- Finger grip for a small captive screw on a serial plug.
- Datum: the face that bears on the plug's ear. The ear is plasticised PVC, with a 7.2 seat round a 2.63 hole.
- Steel screw on the axis: 2.43 across to 0.7 behind the datum, a cone to 3.4 at 1.5, then a diamond knurl to its end at 10.5. Grooves 2.8 across at 3.4, 6.0 and 8.6, widths 0.5, 1.4 and 0.5.
- The plug's flank runs 3.7 from the axis for the first 3.1 mm, then falls away.
- Torque up to 0.3 N m, which clamps with about 270 N.
- Indoors, 0 to 50 °C.
- 400,000 a year, with no separate fastening step.

The knob lies against plasticised PVC for years, and the plasticiser cracks polycarbonate. It is therefore PVC as well, a clear grade, moulded straight on the screw. Two jaws close the mould round the slim shank and open to free it.

At 6.7 across it clears the flank by 0.37. It is 12.5 long, so it covers the screw's end by 2.0 and reaches well past the point where the flank falls away and fingers have room. Eight flutes, 0.2 deep, give grip; they follow the 0.6 degree draft, so the knob leaves the mould. The free end is rounded by 1.2.

The plastic fills knurl and grooves. Some 70 mm² of knurl at 1.7 radius carries 0.3 N m at 2.5 MPa, and the 270 N adds about 2.8 along the 9 mm tail. The bearing face is about 29 mm² inside the flutes, so 270 N presses on the ear with 9 MPa on average. Both plastics will creep a little there, and the screw may need tightening again.

The model, in OpenSCAD:

```openscad
// Knob.

$fn = 96;

SHANK_D = 2.43;
CONE_START = 0.7;
KNURL_D = 3.4;
KNURL_START = 1.5;
KNURL_END = 10.5;
GROOVE_D = 2.8;
GROOVES = [[3.4, 0.5], [6, 1.4], [8.6, 0.5]];  // middle, width
KNOB_D = 6.7;
KNOB_L = 12.5;
KNOB_R = 1.2;
KNOB_DRAFT = 0.6;
FLUTES = 8;
FLUTE_R = 1;
FLUTE_DEPTH = 0.2;

eps = 0.01;

// Slim shank, and a knurled tail whose grooves key the knob.
module thumbscrew() {
    // The rolled diamond knurl, which carries the knob's torque, is drawn plain
    rotate_extrude()
        polygon([
            [0, -eps],
            [SHANK_D / 2, -eps],
            [SHANK_D / 2, CONE_START],
            [KNURL_D / 2, KNURL_START],
            for (g = GROOVES)
                let (low = g[0] - g[1] / 2, high = g[0] + g[1] / 2)
                each [
                    [KNURL_D / 2, low],
                    [GROOVE_D / 2, low],
                    [GROOVE_D / 2, high],
                    [KNURL_D / 2, high]
                ],
            [KNURL_D / 2, KNURL_END],
            [0, KNURL_END]
        ]);
}

module flutes() {
    for (i = [0 : FLUTES - 1])
        rotate([0, 0, (i + 0.5) * 360 / FLUTES])
            translate([KNOB_D / 2 + FLUTE_R - FLUTE_DEPTH, 0, 0])
                rotate([0, -KNOB_DRAFT, 0])
                    cylinder(h = 3 * KNOB_L, r = FLUTE_R, center = true);
}

// Drafted body with a rounded top edge
module body() {
    steps = $fn / 4;
    arc_z = KNOB_L - KNOB_R;
    arc_x = KNOB_D / 2 - arc_z * tan(KNOB_DRAFT) - KNOB_R / cos(KNOB_DRAFT);
    rotate_extrude()
        polygon([
            [0, 0],
            [KNOB_D / 2, 0],
            for (i = [0 : steps])
                let (a = KNOB_DRAFT + (90 - KNOB_DRAFT) * i / steps)
                [arc_x + KNOB_R * cos(a), arc_z + KNOB_R * sin(a)],
            [0, KNOB_L]
        ]);
}

module knob() {
    difference() {
        body();
        flutes();
        thumbscrew();
    }
}

knob();
```
